This is the deck of a bench fixture. It bolts to the bench, closes a 160 x 200 mm box and carries a round head that stands up through it. We need 60 a year, 1.3 kg each at most.

From the plate's centre, x right, y back:
- Bench: M6 bolts at (±62.5, ±117.5); 8 mm dowels at (30, ±117.5).
- Head: axis (30, 0), 52.4 mm across. Its flange lies under the plate, with M5 threads 27.5 mm off the axis in x and y, and 4 mm pins at (-5, -8) and (65, -8), standing 5 mm up.
- Box posts: M5 threads at (±70.5, ±89); button heads 9.5 wide, 2.75 high.
- Below: M3 studs at x 11 and 63, y -75 and -51; M4 screws at (-64.5, -48), (-13.5, -48) and an earth at (-4, 57). All enter up to 6.7 mm.

The head is pushed and pulled with 300 N. Chips are wiped off the top daily.

The load is small: 300 N in the middle of 235 mm gives 17.6 N m, and the 106.5 mm of plate left beside the head's opening sees 10 MPa at 10 mm thickness. Thickness is set rather by the threads. At 10 mm, M4 holes with 7.8 mm of thread stay blind with 1 mm to spare, so the top has no needless holes for chips. Their bottoms must be milled flat, as drawn: the point of a 3.3 mm drill would leave only 0.1 mm.

In 6061-T6 the plate weighs about 1 kg; steel would weigh nearly 3. It is milled from 10 mm stock, 160 x 250 mm, with 12.5 mm corner chamfers, and anodised with the earth point masked.

The opening is 53.5 mm, 0.55 mm clear all round. The head's screws sit in countersinks, and the post screws in 4 mm counterbores, so neither stands proud. Bench bolts get 6.6 mm holes, because the two reamed 8 mm holes do the locating. The head's pins enter blind 4.02 mm holes from below, a close sliding fit.

CAD program (FreeCAD, mm):

```python
"""Top plate."""

import FreeCAD as App
import Part
from FreeCAD import Vector

G18 = 9.73  # G1/8 pipe thread, ISO 228
PITCH = {1.6: 0.35, 3: 0.5, 4: 0.7, 5: 0.8, 6: 1, G18: 0.907}
TAP_DRILL = {1.6: 1.25, 3: 2.5, 4: 3.3, 5: 4.2, 6: 5, G18: 8.8}
CLEAR = {1.6: 1.8, 3: 3.2, 4: 4.5, 5: 5.5, 6: 6.6}


def corners(x, y, about=(0, 0)):
    return [(about[0] + i * x, about[1] + j * y) for i, j in ((-1, -1), (1, -1), (1, 1), (-1, 1))]


WIDTH = 160
TOP_L = 250
PLATE_T = 10
TOP_CORNER = 12.5
EDGE = 0.4
HEAD_X, OPENING_D = 30, 53.5
MOUNT_Y, DOWEL_D = 117.5, 8
MOUNT_HOLES = corners(62.5, MOUNT_Y)  # for M6 bolts, ISO 273
DOWEL_HOLES = [(HEAD_X, -MOUNT_Y), (HEAD_X, MOUNT_Y)]  # H7, for ISO 2338 pins, in line with the head
COVER_X, COVER_Y, COVER_BORE, COVER_SINK = 70.5, 89, 10.5, 4
COVER_SCREWS = corners(COVER_X, COVER_Y)
HEAD_SCREW_AT = 27.5
HEAD_SINK_D = 11.6
HEAD_SCREWS = corners(HEAD_SCREW_AT, HEAD_SCREW_AT, (HEAD_X, 0))
BLIND = 7.8  # depth of the blind threads and of the pins' holes
EARTH_TOP = (-4, 57)
HEAD_PINS = [(-35, -8), (35, -8)]
HEAD_PIN_D = 4
HEAD_PIN_OUT = 5
HEAD_PIN_FIT = 0.02
CLEAT_SCREW = 25.5
CLEAT_X = -39
CLEAT_Y = -48
CLEAT_SCREWS = [(CLEAT_X + s * CLEAT_SCREW, CLEAT_Y) for s in (-1, 1)]
BOARD_AT = (37, -63)
BOARD_HOLE = (26, 12)
STANDOFFS = corners(*BOARD_HOLE, BOARD_AT)


def tapped(d, depth):
    """The room of a blind tapped hole, from z = 0 upward."""
    thread = Part.makeCylinder(d / 2, depth)
    drill = Part.makeCylinder(TAP_DRILL[d] / 2, depth + 1.6 * PITCH[d])
    return thread.fuse(drill)


def through(d, x, y):
    return Part.makeCylinder(d / 2, PLATE_T, Vector(x, y, 0))


w, l = WIDTH / 2, TOP_L / 2
outline = Part.makePolygon([
    Vector(-w + TOP_CORNER, -l, 0),
    Vector(w - TOP_CORNER, -l, 0),
    Vector(w, -l + TOP_CORNER, 0),
    Vector(w, l - TOP_CORNER, 0),
    Vector(w - TOP_CORNER, l, 0),
    Vector(-w + TOP_CORNER, l, 0),
    Vector(-w, l - TOP_CORNER, 0),
    Vector(-w, -l + TOP_CORNER, 0),
    Vector(-w + TOP_CORNER, -l, 0),
])
plate = Part.Face(outline).extrude(Vector(0, 0, PLATE_T))
plate = plate.makeChamfer(EDGE, [e for e in plate.Edges if e.BoundBox.ZLength < PLATE_T / 2])

holes = [through(OPENING_D, HEAD_X, 0)]
for x, y in HEAD_SCREWS:
    sink = Part.makeCone(HEAD_SINK_D / 2, 0, HEAD_SINK_D / 2, Vector(x, y, PLATE_T), Vector(0, 0, -1))
    holes.append(through(CLEAR[5], x, y).fuse(sink))
for x, y in MOUNT_HOLES:
    holes.append(through(CLEAR[6], x, y))
for x, y in DOWEL_HOLES:
    holes.append(through(DOWEL_D, x, y))
for x, y in COVER_SCREWS:
    bore = Part.makeCylinder(COVER_BORE / 2, COVER_SINK, Vector(x, y, PLATE_T - COVER_SINK))
    holes.append(through(CLEAR[5], x, y).fuse(bore))
for x, y in HEAD_PINS:
    at = Vector(HEAD_X + x, y, 0)
    seat = Part.makeCylinder((HEAD_PIN_D + HEAD_PIN_FIT) / 2, HEAD_PIN_OUT + 1, at)
    holes.append(seat.fuse(Part.makeCylinder(HEAD_PIN_D / 2 - 0.1, BLIND, at)))
for d, places in ((3, STANDOFFS), (4, [EARTH_TOP, *CLEAT_SCREWS])):
    hole = tapped(d, BLIND)
    for x, y in places:
        holes.append(hole.translated(Vector(x, y, 0)))

result = plate.cut(holes)
Part.show(result)
```
